This tray is the closed lowest floor of a clear, disposable five-layer cell culture flask; it holds 30 to 50 mL of medium on 175 cm², within 10%, and 200,000 are needed a year. Heights run from the floor's underside. The shared outline is 120.5 mm wide with 130 mm straight sides, narrowing to a 63 mm nose at 181 mm, with corner radii of 9, 5 and 10 mm from rear to nose. At 12.1 mm the next tray is welded on ultrasonically: its tongue runs 1.3 mm inside the outline, 0.7 mm wide at the tip with 5° sides, and reaches 0.5 mm down once its 0.45 mm bead has melted. Below, the tray rests on the lid of another flask, whose rim stands at least 1.2 mm above its roof with its inner face 2.3 mm inside the outline. The lowest tray of a stack stands on the bench under 28 N. Use is at 4 to 40 °C, after irradiation.

Cells need a clear, flat, clean floor, so I choose medical polystyrene, injection moulded in a polished tool and then plasma treated. Floor and wall are both 2 mm, which lets them cool evenly. The wall has 1° of draft, and a 1 mm cove rounds the floor's edge. That leaves about 183 cm².

The rim carries a groove 1 mm wide at its floor and 0.5 mm deep. It leaves 0.15 mm each side of the tongue for the melted bead to fill. A flange 0.5 mm proud and 1.6 mm high widens the rim there.

Six ribs under the floor, one along each straight side, drop inside the rim below. They are 1 mm high, so they stay at least 0.2 mm off that roof and the tray bears on the rim. Their outer faces lie 2.85 mm inside the outline, for about 0.5 mm of play, and a bevel at the tip finds the rim. The pin gate sits in a 0.2 mm dimple near the nose, away from the seam.

The part in CadQuery (millimetres):

```python
"""Base tray."""

from math import atan2, degrees, radians, tan
import cadquery as cq

WIDTH = 120.5
LENGTH = 181
SIDE, NOSE = 130, 63  # length of the straight sides, width of the nose
REAR_R, SHOULDER_R, NOSE_R = 9, 5, 10
CORNERS = [(WIDTH / 2, 0), (-WIDTH / 2, 0), (-WIDTH / 2, -SIDE), (-NOSE / 2, -LENGTH), (NOSE / 2, -LENGTH), (WIDTH / 2, -SIDE)]
WALL, DRAFT, COVE = 2, 1, 1
PITCH = 12.1
MARK_Y, MARK_D, MARK_H = -156, 3, 0.2  # the gate's dimple under the floor
FLANGE, FLANGE_H = 0.5, 1.6  # how far it stands out from the wall, and its height
INNER, MID_WALL = FLANGE + WALL, FLANGE + WALL / 2
SEAM = 1.3  # from the outline in to the middle of the groove
GROOVE_W = 1
GROOVE_H = 0.5
SEAM_LEAN = tan(radians(5))  # the draft of the groove's sides
GROOVE_MOUTH = GROOVE_W + 2 * GROOVE_H * SEAM_LEAN
GROOVE = [(-GROOVE_MOUTH / 2, 0), (-GROOVE_W / 2, -GROOVE_H), (GROOVE_W / 2, -GROOVE_H), (GROOVE_MOUTH / 2, 0)]
FOOT_H, FOOT_W, FOOT_INSET = 1, 1.5, 3.6
FOOT_LEAD, FOOT_LEAD_H = 0.5, 0.3  # the bevel that finds the rim
FOOT_GAP = 8  # each rib is so much shorter than its side


def plan(inset=0, z=0):
    """The flask's outline at height z, drawn in by inset."""
    outline = cq.Wire.makePolygon([cq.Vector(x, y, 0) for x, y in CORNERS], close=True)
    for y, radius in ((0, REAR_R), (-SIDE, SHOULDER_R), (-LENGTH, NOSE_R)):
        outline = outline.fillet2D(radius, [v for v in outline.Vertices() if abs(v.Y - y) < 0.1])
    if inset:
        outline = outline.offset2D(-inset)[0]
    outline = outline.moved(cq.Location(cq.Vector(0, 0, z)))
    return cq.Workplane("XY", origin=(0, 0, z)).newObject([outline]).toPending()


def round_seam(section, z):
    """A tongue or groove all round the seam at height z."""
    return (
        cq.Workplane("YZ", origin=(0, SEAM - LENGTH, z))
        .polyline(section)
        .close()
        .sweep(plan(SEAM, z).val(), transition="transformed")
    )


def tray_wall():
    """One layer's wall, with its flange and groove."""
    return (
        plan(FLANGE, PITCH)
        .extrude(-PITCH, taper=DRAFT)
        .union(plan(0, PITCH).extrude(-FLANGE_H))
        .cut(plan(INNER, PITCH).extrude(-PITCH, taper=DRAFT))
        .cut(round_seam(GROOVE, PITCH))
    )


def foot(side):
    """The rib under one straight side."""
    return (
        cq.Workplane(cq.Plane(side.Center(), side.tangentAt(0), (0, 0, -1)))
        .slot2D(side.Length() - FOOT_GAP, FOOT_W)
        .extrude(FOOT_H - FOOT_LEAD_H, taper=3 * DRAFT)
        .faces("<Z")
        .wires()
        .toPending()
        .extrude(FOOT_LEAD_H, taper=degrees(atan2(FOOT_LEAD, FOOT_LEAD_H)))
    )


base = tray_wall().union(plan(MID_WALL).extrude(WALL))
base = base.edges().filter(lambda edge: abs(edge.Center().z - WALL) < 0.01).fillet(COVE)
base = base.edges("<Z").fillet(FLANGE)
for side in plan(FOOT_INSET).edges("%LINE").vals():
    base = base.union(foot(side))
base = base.cut(cq.Workplane("XY", origin=(0, MARK_Y, 0)).circle(MARK_D / 2).extrude(MARK_H))

result = base
```
